Yearly need is 120 runners for a drone's landing gear. Each lies level along the craft and joins the feet of two legs, which meet it 66 mm either side of its middle. There a clamp 42 mm long with a 20 mm bore grips it, and an M3 bolt passes through the clamp's centre, square to the runner. A rubber foot goes over each end: its bore is 19.2 mm, it has a 7 mm floor, and it touches the ground about 20 mm from its outer end. The two ground contacts should be at least 420 mm apart, so that the craft doesn't tip on rough ground. A hard landing puts 1.1 kN on each foot, and the runner must not stay bent. Expect wet concrete and gravel.

The clamps fix the outside at 20 mm, and the feet's 19.2 mm bores then grip by 0.8 mm of stretch. What remains to choose is length, wall and alloy.

At 496 mm long, with 7 mm of rubber beyond each end, the ground contacts are about 470 mm apart. Each contact is then 235 mm from the middle and 148 mm outside its clamp. There 1,100 N × 148 mm = 163 N m bends the tube. A 2 mm wall gives 464 mm³ and 351 MPa, so 6061 would take a set at its 275 MPa, while 7075-T6 has about 500 MPa.

The runner is plain tube, sawn to length, with two 3.4 mm cross holes 132 mm apart drilled in one jig, so both clamps line up. The holes lie inside the clamps, where the tube is held all round. It is anodised against the wet.

CAD program (CadQuery, mm):

```python
"""Skid."""

import cadquery as cq

CLEAR = {3: 3.4, 4: 4.5, 5: 5.5, 6: 6.6}
LEG_X = 66
LEG_D = 20
LEG_WALL = 2
SKID_L = 496

SIDES = (-1, 1)

skid = (
    cq.Workplane("YZ", origin=(-SKID_L / 2, 0, 0))
    .circle(LEG_D / 2)
    .circle(LEG_D / 2 - LEG_WALL)
    .extrude(SKID_L)
)
holes = (
    cq.Workplane("XZ")
    .pushPoints([(side * LEG_X, 0) for side in SIDES])
    .circle(CLEAR[3] / 2)
    .extrude(LEG_D, both=True)
)

result = skid.cut(holes)
```
